- Job: lower half of a four-pivot prosthetic knee. It joins the linkage to the shin tube.
- Datum: tube axis, x rearward; z 0 at the knee's upper front pivot, up; mm.
- Front pivot (-21, -72): a 10 axle turns in two needle bearings, 14 outside and 10 long. Side bars run outside, their inner faces at y ±26.1, behind 1 mm washers.
- Rear pivot (15, -74): a 10 axle stands still and must not creep out. A link stands up from it, 22 wide over its washers, and its top swings forward as the knee bends.
- Tube: 30 outside, 25.4 bore, top end at z -100. It must turn for toe-out, then lock.
- A spring cartridge with M22 × 1 thread enters from below inside the tube's bore. Its rod pushes up on the link.
- Loads: 1000 N down, 60 N m fore and aft. Sweat and dust.
- 400 a year.

Two pivots, a tube socket and a thread have to stay true to each other under 60 N m, so I mill one piece from 7075-T6 and anodise it against sweat.

It is 50 mm wide, which leaves 1.1 mm a side for the washers and their play. A 22.2 mm slot takes the link between cheeks of 13.9 mm. The front bores are 13.96 mm, a press fit for the bearings, with 5 mm of metal ahead of them and 2.5 mm left toward the slot. At the rear, M5 set screws lock the axle, and a 16 mm recess with a ring groove at each end takes a cap.

The tube enters 30 mm deep. There 60 N m becomes two forces of about 3 kN, 20 mm apart, and about 13 MPa on the tube at the ends of the fit. The clamp ring is 42 mm outside, with an M6 bolt behind. A 1.5 mm saw slit from the rear lets it close. Above the tube's shoulder, a 7 mm long M22 × 1 thread takes the cartridge.

CAD program (FreeCAD, mm):

```python
"""Knee body."""

import math
import FreeCAD as App
import Part
from FreeCAD import Vector

CLEARANCE = {4: 4.5, 5: 5.5, 6: 6.6, 10: 11}  # holes for metric screws
LEAD_IN = 0.4
LOWER_REAR = (15, -74)
LOWER_FRONT = (-21, -72)
KNEE_W = 50
LINK_W = 21
WASHER_T = 1
WASHER_SUNK = 0.5
END_PLAY = 0.1
WASHER_Y = LINK_W / 2 - WASHER_SUNK
SLOT_W = 2 * (WASHER_Y + WASHER_T + END_PLAY)
AXLE_D = 10
BEARING_D = 14
BEARING_PRESS = 0.04
FRONT_SEAT = BEARING_D - BEARING_PRESS
CAP_D = 16
CAP_T = 1.5
CAP_RECESS = 3.6
RING_GROOVE = 16.8
RING_GROOVE_W = 1.1
AXLE_LOCK_Y = 16
BODY_END, RING_TOP, WAIST_TOP, TUBE_STOP, SLOT_FLOOR, SLOT_FRONT, SLOT_R = -130, -114, -97, -100, -93, -11.5, 4.5
RING_D, WAIST_D, TUBE_LEAD_IN = 42, 38, 0.8
BODY_OUTLINE = [(*LOWER_FRONT, 12), (-RING_D / 2, WAIST_TOP, 0), (RING_D / 2, WAIST_TOP, 0), (*LOWER_REAR, 12), (-3, -52, -12)]
RING_OUTLINE = [(0, 0, RING_D / 2), (23, -18.5, -6.5), (26, -9, 3), (26, 9, 3), (23, 18.5, -6.5)]
CLAMP_X, CLAMP_Z, CLAMP_SEAT, CLAMP_POCKET = 22, -122, 10, 11.2  # M6
SLIT_W, SLIT_SAW, SLIT_END = 1.5, 63, (39, -126)
HOUSING_THREAD = 22
TUBE_D = 30
SIDES = (1, -1)
X, Y, Z = Vector(1, 0, 0), Vector(0, 1, 0), Vector(0, 0, 1)


def belt(circles, height=0):
    """The face inside an outline that runs round the circles on their common tangents."""
    circles = [(Vector(x, y, height), r) for x, y, r in circles]
    pairs = list(zip(circles, circles[1:] + circles[:1]))
    normals = [math.atan2((b - a).y, (b - a).x) - math.acos((r - s) / (b - a).Length) for (a, r), (b, s) in pairs]
    at = lambda centre, r, angle: centre + Vector(math.cos(angle), math.sin(angle), 0) * r
    edges = []
    for ((a, r), (b, s)), here, then in zip(pairs, normals, normals[1:] + normals[:1]):
        edges.append(Part.LineSegment(at(a, r, here), at(b, s, here)).toShape())
        if s:
            sweep = math.copysign((math.copysign(1, s) * (then - here)) % math.tau, s)
            edges.append(Part.Arc(at(b, s, here), at(b, s, here + sweep / 2), at(b, s, then)).toShape())
    return Part.Face(Part.Wire(edges))


def upright(circles, width):
    """A piece of that width, centred on y = 0, with its outline in x and z."""
    return belt(circles, -width / 2).extrude(Z * width).rotated(Vector(0, 0, 0), X, 90)


def hole(at, along, *steps, lead=0.0):
    """The room of a stepped hole that starts at a point: (diameter, depth) for each step, and a lead-in at the mouth."""
    room = [Part.makeCylinder(d / 2, depth, at, along) for d, depth in steps]
    if lead:
        r = steps[0][0] / 2
        room.append(Part.makeCone(r + lead, r, lead, at, along))
    return room


def cross_bore(pivot, d, width):
    """A bore along y through a piece of that width, with a lead-in at both mouths."""
    r, h = d / 2, width / 2
    room = [Part.makeCylinder(r, width, Vector(pivot[0], -h, pivot[1]), Y)]
    for side in SIDES:
        room.append(Part.makeCone(r + LEAD_IN, r, LEAD_IN, Vector(pivot[0], side * h, pivot[1]), Y * -side))
    return room


def body_slot():
    side = SLOT_W / 2 - SLOT_R
    return [(SLOT_FRONT + SLOT_R, side, SLOT_R), (SLOT_FRONT + SLOT_R, -side, SLOT_R), (40, -SLOT_W / 2, 0), (40, SLOT_W / 2, 0)]


x, z = LOWER_REAR
knee = upright(BODY_OUTLINE, KNEE_W)
knee = knee.fuse(Part.makeCylinder(WAIST_D / 2, WAIST_TOP - RING_TOP, Vector(0, 0, RING_TOP)))
knee = knee.fuse(belt(RING_OUTLINE, BODY_END).extrude(Z * (RING_TOP - BODY_END))).removeSplitter()

rooms = [belt(body_slot(), SLOT_FLOOR).extrude(Z * 40)]
rooms += hole(Z * BODY_END, Z, (TUBE_D, TUBE_STOP - BODY_END), (HOUSING_THREAD, SLOT_FLOOR - BODY_END), lead=TUBE_LEAD_IN)
rooms += cross_bore(LOWER_FRONT, FRONT_SEAT, KNEE_W)
for side in SIDES:
    rooms += hole(Vector(x, side * KNEE_W / 2, z), Y * -side, (CAP_D, CAP_RECESS), (AXLE_D, KNEE_W / 2))
    rooms += hole(Vector(x, side * (KNEE_W / 2 - CAP_RECESS + CAP_T), z), Y * side, (RING_GROOVE, RING_GROOVE_W))
    rooms += hole(Vector(x, side * AXLE_LOCK_Y, z), X, (5, 15))
rooms += hole(Vector(CLAMP_X, 20, CLAMP_Z), Y * -1, (CLAMP_POCKET, 20 - CLAMP_SEAT), (CLEARANCE[6], 20), (6, 36))
rooms.append(upright([(SLIT_END[0], -170, SLIT_SAW / 2), (*SLIT_END, SLIT_SAW / 2)], SLIT_W))
for room in rooms:
    knee = knee.cut(room)

result = knee.removeSplitter()
Part.show(result)
```
